Please design the seal under the lid of the robot's junction box, which must keep out splashed water and weld dust. The lid is flat steel, 364 × 150 mm; take its centre as datum. Eight M4 screws hold it, at 54 and 162 mm to each end and 64 mm to each side. Round each screw a steel ring, 7 mm across, stops the lid 2 mm above the box.

Along both sides the box offers flat lips that reach from 57 to 75 mm off the centreline and round off over the last 4 mm. At the ends there is only the upper edge of a 2 mm wall, with its outer face 178 mm from the centre. The opening between the lips must stay free for a hand. The lid comes off for service, and the seal should then stay on the box. One per robot, 400 a year.

The gap is fixed at 2 mm by the rings, so the free choice is how much the seal is squeezed. I use 3 mm closed-cell EPDM foam: a third of its height is pressed out, enough to follow sheet that isn't quite flat. One face is sticky and stays on the box when the lid is lifted.

The piece is a single frame, cut with a steel-rule die, so there are no joints at the corners to leak. Outside it matches the lid. The opening is 344 × 114 mm, which makes the long bars 18 mm wide, just as wide as the lips.

The end bars are 10 mm wide and centred on the thin edge of the end wall, with 4 mm of foam on each side of it. The wall can press in there without slipping off the seal. Eight 7 mm holes fit round the rings and leave 3.5 mm of foam between ring and opening.

The part in build123d (millimetres):

```python
"""Lid gasket. The lid's centre is at x = 74, y = 0; the face at z = 0 lies on the box."""

from typing import NamedTuple
from build123d import *

ELBOW_OFFSET = 330
PITCH = {3: 0.5, 4: 0.7, 5: 0.8, 6: 1, 8: 1.25, 10: 1.5, 12: 1.75, 16: 2}


def level(z, x=0, y=0):
    """A face that looks up."""
    return Plane((x, y, z), (1, 0, 0), (0, 0, 1))


def on(plane, x=0, y=0, z=0, angle=0):
    return Plane(plane.location * Pos(x, y, z) * Rot(0, 0, angle))


def grid(xs, ys):
    return [(x, y) for x in xs for y in ys]


class Screws(NamedTuple):
    plane: Plane  # the joint face, looking toward the heads
    points: list
    size: int
    grip: float
    length: int
    washer: float = 0

    @property
    def thread(self):
        return self.length - self.grip - self.washer + 2 * PITCH[self.size]

    @property
    def drilled(self):
        return self.thread + 3 * PITCH[self.size]


FOAM, FOAM_GAP, FOAM_SPACER = 3, 2, (4.3, 7)  # the covers' gaskets, and the rings round the screws that they are squeezed down to
CONTACT_WASHER = (4.3, 8, 0.5)  # its teeth go through the powder coat and earth a cover
SHEET = 2
BOX = Plane(Pos(0, 0, ELBOW_OFFSET) * Rot(45, 0, 0) * Pos(0, 0, 138))
BOX_FROM, BOX_TO, BOX_WIDTH, BOX_HEIGHT, BOX_LIP = -104, 252, 150, 70, 17
LID_OVERHANG = 4
LID_SCREWS = Screws(BOX.offset(BOX_HEIGHT), grid((-88, 20, 128, 236), (-64, 64)), 4, FOAM_GAP + SHEET, 10, CONTACT_WASHER[2])


def outline(points, plane=Plane.XY, radius=0):
    face = Face(Wire.make_polygon([(*p, 0) for p in points]))
    face = face if face.normal_at().Z > 0 else Face(Wire.make_polygon([(*p, 0) for p in points[::-1]]))
    return plane * (face.fillet_2d(radius, face.vertices()) if radius else face)


def panel(x0, x1, y0, y1, plane=Plane.XY, radius=0):
    return outline([(x0, y0), (x1, y0), (x1, y1), (x0, y1)], plane, radius)


def rods(plane, points, d, z0, z1):
    return [Solid.make_cylinder(d / 2, z1 - z0, on(plane, x, y, z0)) for x, y in points]


def holes(plane, points, d, z0, z1):
    add(rods(plane, points, d, z0, z1), mode=Mode.SUBTRACT)


def lid_outline():
    return panel(BOX_FROM - LID_OVERHANG, BOX_TO + LID_OVERHANG, -BOX_WIDTH / 2, BOX_WIDTH / 2, radius=3)


y = (BOX_WIDTH - SHEET) / 2 - BOX_LIP
with BuildPart() as gasket:
    extrude(lid_outline(), FOAM)
    extrude(panel(BOX_FROM + SHEET + LID_OVERHANG, BOX_TO - SHEET - LID_OVERHANG, -y, y, radius=3), FOAM, mode=Mode.SUBTRACT)
    holes(level(0), LID_SCREWS.points, FOAM_SPACER[1], 0, FOAM)

result = gasket.part
```
